Silicone oil boils in vacuum at 277 °C on top of this part, which closes a diffusion pump's 540 mm steel bore, 5 mm in wall, while six 2 kW heaters are clamped below it in air. From above it takes a central M10 rod, 11 mm deep, and three 6 × 20 mm pins that stand 11 mm out on a 253 mm radius, at 90, 180 and 270° from the foreline; below, the heaters, their 18 M12 studs and a cooling tube need one flat face out to 250 mm radius, a thermocouple enters a 6 mm well at 244 mm and 138°, and an M5 screw holds a cut-out strap on a 14 mm spacer at 259 mm and −93°. Air presses it upward with 22.9 kN, the pump must be working an hour after switch-on, and 60 are needed a year.

A flat heater seat, a vacuum-tight weld and quick heating shape this plate. It is turned from mild steel S235, which welds to the body and stays under oil on its vacuum side. The 539.6 mm outside leaves 0.2 mm all round in the bore.

Every hole is blind, since a through hole would let air into the oil. The 25 mm thickness allows for that: the rod's hole is 19.6 mm deep with its drill point and leaves 5.4 mm. Beyond 504 mm diameter the rim is only 15 mm thick, so the weld to the 5 mm wall has less steel to heat. With the edge held, the rim sees 6 × (0.1 × 270² / 8) / 15² = 24 MPa. The pin holes, 11.8 mm deep with their points, still leave 3.2 mm there.

The plate weighs 43 kg. Warming it by 250 K takes 43 × 0.5 × 250 / 12 = 450 s at full power, a small part of the hour.

The model, in build123d:

```python
"""Boiler plate, drawn upside down: the oil side lies on z = 0 and the heater side faces up.
The foreline is at +X, and angles run anticlockwise as seen from the heater side."""

from build123d import *

PROBE_A = 138
PIN_AS = (90, 180, 270)
R_OUT = 275
WALL = 5
R_IN = R_OUT - WALL
FIT_UP = 0.4
FLOOR_T = 25
RIM_T = 15
HEARTH_R = 252
WELL_R, WELL = 244, (6, 12)  # the thermocouple's well in the boiler plate
SPUN_T = 2
BASE_FOOT_R = 252
PIN_R = BASE_FOOT_R + SPUN_T / 2
PIN_D = 6
PIN_DEEP = 9
ROD_D = 10
ROD_IN = 11
STRAP_S = -12
STRAP_SCREW_R = 259
DOWN = (Align.CENTER, Align.CENTER, Align.MAX)
FLIP, CUT = Rot(180, 0, 0), Mode.SUBTRACT


def polar(r, angle, z=0):
    return Vector(r, 0, z).rotate(Axis.Z, angle)


def turned(outside, inside=None):
    """Revolves rows of (radius, height), both listed upward."""
    inside = inside or [(0, outside[0][1]), (0, outside[-1][1])]
    with BuildPart() as p:
        with BuildSketch(Plane.XZ):
            Polygon(*outside, *inside[::-1], align=None)
        revolve(axis=Axis.Z)
    return p.part


def drilled(d, depth):
    """What a twist drill takes out, downward from z = 0."""
    return turned([(0, -depth - 0.3 * d), (d / 2, -depth), (d / 2, 0)], [(0, 0)])


BOILER_PLATE = [(R_IN - FIT_UP / 2, 0), (R_IN - FIT_UP / 2, RIM_T), (HEARTH_R, RIM_T), (HEARTH_R, FLOOR_T)]  # thinner at the weld

with BuildPart() as p:
    add(turned(BOILER_PLATE))
    for place, core, d, depth in ((FLIP, 8.5, ROD_D, ROD_IN + 3), (Pos(STRAP_S, -STRAP_SCREW_R, RIM_T), 4.2, 5, 8)):
        with Locations(place):
            add(drilled(core, depth + 3), mode=CUT)
            Cylinder(d / 2, depth, align=DOWN, mode=CUT)
    with Locations(*[Pos(polar(PIN_R, a)) * FLIP for a in PIN_AS]):
        add(drilled(PIN_D, PIN_DEEP + 1), mode=CUT)
    with Locations(polar(WELL_R, PROBE_A, FLOOR_T)):
        add(drilled(*WELL), mode=CUT)

result = p.part
```
